Design the driven belt pulley for a robot's forearm roll axis. Datum is the end face of the reducer's hollow input, measured toward the rear.

- Input: flange 34 mm across, six M3 threads 4.5 mm deep on a 27.5 circle. The fixed case lies at −6.
- Belt: 5 mm pitch, round teeth, 9 mm wide, its middle at +6.75. The motor's axis is 72.3 mm away, and slides 2 mm either way.
- Motor pulley: 22 teeth, with a flange on its rear side only.
- A cable liner, 19 mm outside, passes through the centre and turns slowly with the forearm. A bush 38 mm across sits on it from +13 on.

The input runs at up to 4,400 rpm and the motor may reach 6,000. The motor peaks at 1.9 N m, a belt pull of about 110 N. The belt must go on from the rear. Yearly need: 300.

The screws decide the number of teeth. Their heads reach out to radius 16.5, and a 22-tooth pulley has its groove floors at 14.7, so the grooves would cut into them. With 28 teeth the floors lie at 19.5. That leaves 2 mm of wall round a 35 mm recess, 4 mm deep, in which the heads are sunk clear of the bush. The motor then turns 28/22 × 4,400 = 5,600 rpm, within its limit, and a 270 mm belt of 54 teeth fits the centres.

The pulley is turned from 6061-T6 bar, which is light at this speed and strong enough for 110 N; the grooves are milled. A 2 mm rim fits over the 34 mm input flange and centres it. The only flange is at the front. With the motor pulley's flange at the rear, the belt is held both ways and still slides on from the free side. The 21 mm bore clears the liner by 1 mm all round, and the end at 12 mm clears the bush by 1 mm.

CAD program (build123d, mm):

```python
"""J4 pulley."""

import math
from typing import NamedTuple
from build123d import *

class Reducer(NamedTuple):
    """Mounting sizes of a bought reducer. Its flange lies on z = 0 and its output looks toward +z."""

    flange_d: float
    flange_t: float
    pcd: float
    screws: int
    thread: int
    spigot_d: float
    spigot_h: float
    body_d: float
    body_h: float
    out_d: float
    out_h: float
    out_pcd: float
    out_screws: int
    out_thread: int
    out_depth: float


class Servo(NamedTuple):
    """Frame sizes of a bought servo motor with brake and encoder. Its face lies on z = 0, its shaft points to -z."""

    frame: float
    flange_t: float
    body_l: float
    length: float
    spigot_d: float
    spigot_h: float
    pcd: float
    thread: int
    shaft_d: float
    shaft_l: float
    key: float
    sockets: tuple


class Holes(NamedTuple):
    """Like round features on one face, whose z points out of the metal.

    kind: "drill", "ream", "tap" (blind), "tap through", "bore" (H7, with a lead-in), "pocket", "spot" (cleared up to `depth` above the face),
    "notch" (a slot that runs out away from the face's origin), or "slot" (a short, shut one that points at that origin).
    head: diameter and depth of a counterbore.
    """

    face: Plane
    at: list
    d: float
    depth: float
    kind: str = "drill"
    head: tuple = ()


def polar(r, angle):
    return r * math.cos(math.radians(angle)), r * math.sin(math.radians(angle))


def ring(pcd, count, start=None):
    """Points on a bolt circle; they straddle the x axis unless a start angle is given."""
    return [polar(pcd / 2, (180 / count if start is None else start) + k * 360 / count) for k in range(count)]


LEAD_IN = 0.8
EDGE = 0.5
PITCH = {3: 0.5, 4: 0.7, 5: 0.8, 6: 1, 8: 1.25, 10: 1.5, 12: 1.75, 16: 2, 20: 2.5, 25: 1.5}
CLEAR = {3: 3.4, 4: 4.5, 5: 5.5, 6: 6.6, 8: 9, 10: 11, 12: 13.5, 16: 18}
SLOT_RUN = 2
NOTCH_RUN = 12
J4_GEAR = Reducer(95, 8, 84, 12, 3, 74, 25.5, 74, 16, 62, 19, 46, 8, 4, 6)
SMALL_SERVO = Servo(60, 7, 78, 100, 50, 3, 70, 5, 14, 30, 5, (48, 65))
J4_SEAT_X = -116
J4_MOTOR_X = -53
J4_BORE = 21
J4_INPUT_D = 34
J4_INPUT_PCD = 27.5
J4_INPUT_L = 6
BELT_PITCH = 5
BELT_LAND = 0.57
J4_PULLEY_TEETH = 28
PULLEY_FACE = 10.5
PULLEY_GROOVE = 3
PULLEY_GROOVE_H = 2.2
J4_BELT_X = J4_MOTOR_X - SMALL_SERVO.shaft_l + PULLEY_FACE / 2


def wrapped(circles, inset=0):
    """The outline that a cord makes round circles (x, y, radius), listed counter-clockwise."""
    circles = [(Vector(x, y), r - inset) for x, y, r in circles]
    pairs = list(zip(circles, circles[1:] + circles[:1]))
    turns = [math.degrees(math.atan2((b - a).Y, (b - a).X) - math.acos((ra - rb) / (b - a).length)) for (a, ra), (b, rb) in pairs]
    edges = []
    for k, ((a, ra), (b, rb)) in enumerate(pairs):
        span = (turns[k] - turns[k - 1]) % 360
        edges.append(Edge.make_three_point_arc(*(a + Vector(polar(ra, turns[k - 1] + span * f)) for f in (0, 0.5, 1))))
        edges.append(Edge.make_line(a + Vector(polar(ra, turns[k])), b + Vector(polar(rb, turns[k]))))
    return Face(Wire(edges))


def broken(outline, edge=EDGE):
    """The half section (r, z) of a turned piece, listed counter-clockwise, with its square outer corners chamfered."""
    points = []
    for before, here, after in zip(outline[-1:] + outline, outline, outline[1:] + outline[:1]):
        a, b = Vector(here) - Vector(before), Vector(after) - Vector(here)
        if here[0] > 0 and a.normalized().cross(b.normalized()).Z > 0.99 and min(a.length, b.length) > 2 * edge:
            points += [tuple(Vector(here) - a.normalized() * edge)[:2], tuple(Vector(here) + b.normalized() * edge)[:2]]
        else:
            points.append(here)
    return points


def half(outline, plane=Plane.XY):
    """A half section (r, z), ready to be revolved about the plane's z axis."""
    return Face(Wire.make_polygon([plane.from_local_coords((r, 0, z)) for r, z in outline]))


def spun(outline, plane=Plane.XY):
    """A half section revolved about the plane's z axis."""
    return Solid.revolve(half(outline, plane), 360, Axis(plane.origin, plane.z_dir))


def radial_slot(spot, width, runs):
    """A slot that points at the origin; the centres of its ends lie `runs` further out than the spot."""
    ends = [Vector(spot) + Vector(spot).normalized() * run for run in runs]
    return wrapped([(end.X, end.Y, width / 2) for end in ends])


def cutters(*tables):
    """The solids that tables of holes take away."""
    solids = []
    for face, at, d, depth, kind, head in tables:
        r = d / 2
        if kind in ("notch", "slot"):
            runs = (0, NOTCH_RUN) if kind == "notch" else (-SLOT_RUN / 2, SLOT_RUN / 2)
            solids += [Solid.extrude(face * radial_slot(spot, d, runs), face.z_dir * -depth) for spot in at]
            continue
        side = [(r, 0), (r, -depth)]
        if kind == "tap":
            side += [(r - PITCH[d] / 2, -depth), (r - PITCH[d] / 2, -depth - 3 * PITCH[d])]
        elif kind == "bore":
            side = [(r + LEAD_IN, 0), (r, -LEAD_IN), (r, -depth)]
        elif kind == "spot":
            side = [(r, depth), (r, 0)]
        if head:
            side = [(head[0] / 2, 0), (head[0] / 2, -head[1]), (r, -head[1]), *side[1:]]
        tool = spun([(0, side[0][1]), *side, (0, side[-1][1])])
        solids += [face.location * Pos(x, y) * tool for x, y in at]
    return solids


def pitch_radius(teeth):
    return teeth * BELT_PITCH / (2 * math.pi)


def pulley_grooves(teeth, z0, z1):
    """The round-bottomed grooves of a toothed pulley, the first on the x axis."""
    floor = pitch_radius(teeth) - BELT_LAND - PULLEY_GROOVE_H
    slot = Solid.extrude(Pos(0, 0, z0) * wrapped([(floor + r, 0, PULLEY_GROOVE / 2) for r in (PULLEY_GROOVE / 2, 4)]), (0, 0, z1 - z0))
    return [Rot(0, 0, k * 360 / teeth) * slot for k in range(teeth)]


def pulley_rim(teeth):
    """Radius over the teeth, and over the flange."""
    return pitch_radius(teeth) - BELT_LAND, round(pitch_radius(teeth)) + 3


J4_INPUT_X = J4_SEAT_X + J4_GEAR.spigot_h + J4_INPUT_L
J4_TEETH_Z = J4_BELT_X - PULLEY_FACE / 2 - J4_INPUT_X
J4_PULLEY_L, (J4_TIP_R, J4_FLANGE_R) = J4_TEETH_Z + PULLEY_FACE, pulley_rim(J4_PULLEY_TEETH)
J4_RECESS_R, J4_RECESS_Z = 17.5, J4_PULLEY_L - 4  # the screws' heads lie sunk in it
J4_PULLEY = broken([(J4_BORE / 2, 0), (J4_INPUT_D / 2, 0), (J4_INPUT_D / 2, -2), (J4_FLANGE_R, -2), (J4_FLANGE_R, J4_TEETH_Z), (J4_TIP_R, J4_TEETH_Z), (J4_TIP_R, J4_PULLEY_L),
                    (J4_RECESS_R, J4_PULLEY_L), (J4_RECESS_R, J4_RECESS_Z), (J4_BORE / 2, J4_RECESS_Z)], 0.3)
J4_PULLEY_HOLES = {"Screws": Holes(Plane.XY.offset(J4_RECESS_Z), ring(J4_INPUT_PCD, 6), CLEAR[3], J4_RECESS_Z)}

with BuildPart() as pulley:
    revolve(half(J4_PULLEY), Axis.Z)
    add(pulley_grooves(J4_PULLEY_TEETH, J4_TEETH_Z, J4_PULLEY_L), mode=Mode.SUBTRACT)
    add(cutters(*J4_PULLEY_HOLES.values()), mode=Mode.SUBTRACT)

result = pulley.part
```
